- Holds a toy aircraft's camera under the nose, so that the user can tilt it by hand from 8 to 43° below level.
- Datum: tilt axis; lengths in mm.
- Body: two cheeks 17.8 apart. On each, a 3 mm pin on the axis points inward and ends 4.2 from the middle. Floor 10.3 below. Belly wall 7.9 behind, the lower stop. Two fingers, one each side, 3.15 to 5.35 from the middle, 2.1 behind and 3.4 to 4.3 above, the upper stop.
- The closed head must click onto the pins and come off again.
- Contents: camera 7 x 7 x 3.2 with a 5.6 lens; ribbon 3.5 wide, leaving upward at the back; rubber friction pad 14 x 3 x 2, which bears on the pins.
- Front plate 11.8 x 7.6 x 1.1, let in flush; cover, 1.05 thick, glued on behind.
- Loads: 10 N rearward, 5 N up or down at the lens.
- 300,000 pieces yearly.

The housing is a cup in ABS, open at the back, so the camera and pad drop in from one side and the core draws out the same way. Walls are 1.05 mm.

It is 17.5 mm wide at the back, which leaves 0.15 mm to each cheek, and narrows to 13.4 x 9.5 mm in front. The axis lies 5.5 mm behind the front face and 2.8 mm above the lens. The lowest corner then swings on about 9.1 mm and clears the floor by 1.2 mm.

Each side has a slot from the back. A ramp leads the pin over a crest, and it drops 0.5 mm into its seat. The pad lies on a flat under the roof, presses on the pins and keeps them there; the same squeeze gives the tilt its friction. Slides form the two seats.

A recess takes the front plate, and a 5.7 mm hole the lens. A small heel at the lower rear edge meets the belly wall at full tilt, so the glued cover isn't struck.

The model, in CadQuery:

```python
"""Camera housing, drawn level and looking along -Y. The origin is the middle of its back, at the lens's height; the tilt axis lies at y = -2.5, z = 2.8."""

import math
import cadquery as cq

HEAD_FRONT, HEAD_SHOULDER, HEAD_WALL, HEAD_ROUND = -8, -3, 1.05, 0.5
FACE_W, FACE_H = 13.4, 9.5
HEAD_W, HEAD_TOP = 17.5, 6.8
FASCIA_W = 11.8
FASCIA_H = 7.6
FASCIA_T = 1.1
LENS_D = 5.6
TILT_Y, TILT_Z = -2.5, 2.8  # the axis lies high and forward, so that the head stays 1.2 above the floor at any tilt
TRUNNION_D = 3
TRUNNION_PLAY = 0.2
TRUNNION_SEAT = 0.5
DRAG_W, DRAG_L, DRAG_T, DRAG_Y = 14, 3, 2, -1.9  # a rubber pad, squeezed 0.4, keeps the pins in their seats with 5 N and holds 7 N mm
HEEL_W, HEEL_END = 4, HEAD_WALL + 0.2
MODULE_SEAT = HEAD_FRONT + FASCIA_T + HEAD_WALL
RIBBON_W = 3.5


def station(y):
    """The plane across the housing at y; its own x and y are X and Z, and its normal points forward."""
    return cq.Workplane("XZ", origin=(0, y, 0))


def rounded_rect(width, height, radius):
    return cq.Sketch().rect(width, height).vertices().fillet(radius).reset()


def head_block(wall=0):
    """The camera head's snout, or the room in it."""
    low = -FACE_H / 2 + wall
    front = MODULE_SEAT if wall else HEAD_FRONT
    t = (front - HEAD_FRONT) / (HEAD_SHOULDER - HEAD_FRONT)
    stations = [(front, FACE_W + (HEAD_W - 0.2 - FACE_W) * t - 2.2 * wall, low, FACE_H / 2 + (HEAD_TOP - FACE_H / 2) * t - 1.1 * wall),
                (HEAD_SHOULDER + 0.2 * wall, HEAD_W - 0.1 - 2 * wall, low - 0.07, HEAD_TOP - wall), (wall, HEAD_W - 2 * wall, low - 0.13, HEAD_TOP + 0.06 - wall)]
    sections = [
        rounded_rect(width, top - under, 0.9 - wall / 2).moved(cq.Location((0, (under + top) / 2, -y)))
        for y, width, under, top in stations
    ]
    return cq.Workplane("XZ").placeSketch(*sections).loft(ruled=True)


def head_room():
    """With a flat for the rubber pad, and a notch at the top by which the ribbon leaves."""
    pad = cq.Workplane("XY", origin=(0, DRAG_Y, HEAD_TOP - HEAD_WALL - 0.01 - DRAG_T)).box(
        DRAG_W + 0.2, DRAG_L + 0.1, DRAG_T, centered=(True, True, False)
    )
    notch = cq.Workplane("XY", origin=(0, 0, HEAD_TOP)).box(RIBBON_W + 2, 1.2, 3)
    return head_block(HEAD_WALL).union(pad).union(notch)


def trunnion_slot():
    """In each side of the head: a ramp from the back up to a crest, and the seat in front of it."""
    radius = (TRUNNION_D + TRUNNION_PLAY) / 2
    crest = (TILT_Y + math.sqrt(radius ** 2 - (radius - TRUNNION_SEAT) ** 2), TILT_Z - radius + TRUNNION_SEAT)
    top = TILT_Z + radius + TRUNNION_SEAT
    return (
        cq.Workplane("YZ")
        .moveTo(*crest)
        .lineTo(0, TILT_Z - radius)
        .lineTo(0, top)
        .lineTo(TILT_Y, top)
        .tangentArcPoint((-radius, -radius))
        .lineTo(TILT_Y - radius, TILT_Z)
        .threePointArc((TILT_Y, TILT_Z - radius), crest)
        .close()
        .extrude(HEAD_W / 2 + 1, both=True)
    )


def make_camera_housing():
    fascia = station(HEAD_FRONT).placeSketch(rounded_rect(FASCIA_W + 0.1, FASCIA_H + 0.1, 0.65)).extrude(-FASCIA_T)
    housing = head_block().faces("<Y").edges().fillet(HEAD_ROUND).cut(head_room()).cut(fascia)
    rim = housing.faces("<Y").val().innerWires()[0].Edges()
    housing = housing.newObject(rim).chamfer(0.15)

    lens = station(HEAD_FRONT).circle(LENS_D / 2 + 0.05).extrude(-3)
    # a heel meets the belly wall at full tilt
    heel = cq.Workplane("XY", origin=(0, 0, -FACE_H / 2 - 0.1)).box(
        HEEL_W, HEEL_END, HEAD_WALL - 0.05, centered=(True, False, False)
    )
    return housing.cut(lens).cut(trunnion_slot()).union(heel)


result = make_camera_housing()
```
